We need a wiper that keeps dust and swarf out of a ball raceway moving past at up to 500 mm/s. Take the ball track's centre as datum, with u pointing into the raceway.

The groove touches a 4 mm ball circle. At its root is a slot, 1.5 mm wide, whose floor lies at u 3.2. The leg's flat face is at u 0.5, and the bosses on the table's floor come to 5 mm below the track.

A steel plate, 0.46 mm thick, carries the wiper: 9 mm high, from u −16 to 0, with a round tongue of 1.7 mm radius about the datum. Two screw heads, 4 mm across and 1.6 mm high, clamp that plate at u −11.5; the wiper mustn't stand out beyond them. It meets lithium grease. Yearly need: 12,000.

Nitrile stands the grease and bends to follow the groove. The lip is pressed and cured directly onto its steel plate, so it needs no fixing of its own.

It is a flat layer, 0.8 mm thick, half the height of the screw heads. Its round tongue has a radius of 2.15 mm, which presses 0.15 mm into the groove where the balls run. The rubber overhangs the steel there by 0.45 mm, so it can bend. A narrow fin fills the slot at the root, 1.5 mm wide and out to u 3.2, without added press.

The rubber stops at u −8.5, 1 mm short of the screw heads. The screw heads therefore bear on steel and don't loosen as rubber creeps.

The part in FreeCAD (millimetres):

```python
"""Scraper lip. x runs the same way as u, but x = 0 lies at u -3.25; z = 0 is the face on the steel plate."""

import math

import FreeCAD as App
import Part
from FreeCAD import Vector

BALL = 4
BALL_Y = 23.5
RELIEF_W = 1.5
TABLE_RELIEF = 3.2
TURN_R = 3.25
TURN_Y = BALL_Y - TURN_R
COVER_H = 9
COVER_IN = 7.5
COVER_R = 0.6
LIP_T, LIP_FROM, LIP_PRESS = 0.8, 15, 0.15  # the lip ends short of the screws, which clamp steel


def cover_outline(gap=None):
    """The steel plate's rectangle; a gap adds a round tongue that stays so far inside the ball circle, and a negative gap makes it press into the groove."""
    x0, x1 = TURN_R - (BALL_Y - COVER_IN), TURN_R
    y = COVER_H / 2
    r = COVER_R

    def line(xa, ya, xb, yb):
        return Part.LineSegment(Vector(xa, ya, 0), Vector(xb, yb, 0)).toShape()

    def corner(x, y, start):
        return Part.makeCircle(r, Vector(x, y, 0), Vector(0, 0, 1), start, start + 90)

    if gap:
        t = BALL / 2 - gap
        tongue = Part.Arc(Vector(x1, -t, 0), Vector(x1 + t, 0, 0), Vector(x1, t, 0))
        end = [line(x1, r - y, x1, -t), tongue.toShape(), line(x1, t, x1, y - r)]
    else:
        end = [line(x1, r - y, x1, y - r)]

    outline = end + [
        corner(x1 - r, y - r, 0),
        line(x1 - r, y, x0 + r, y),
        corner(x0 + r, y - r, 90),
        line(x0, y - r, x0, r - y),
        corner(x0 + r, r - y, 180),
        line(x0 + r, -y, x1 - r, -y),
        corner(x1 - r, r - y, 270),
    ]
    return Part.Face(Part.Wire(outline))


def fin(gap):
    """The outline that runs in the relief at the root of the table's raceway."""
    width = RELIEF_W - 2 * gap
    return Part.makePlane(TURN_R + TABLE_RELIEF - gap, width, Vector(0, -width / 2, 0))


outlines = [cover_outline(-LIP_PRESS), fin(0)]
plate, root = [outline.extrude(Vector(0, 0, LIP_T)) for outline in outlines]
lip = plate.fuse(root)
lip = lip.cut(Part.makeBox(LIP_FROM, 2 * COVER_H, LIP_T, Vector(-TURN_Y, -COVER_H, 0)))

result = lip.removeSplitter()
Part.show(result)
```
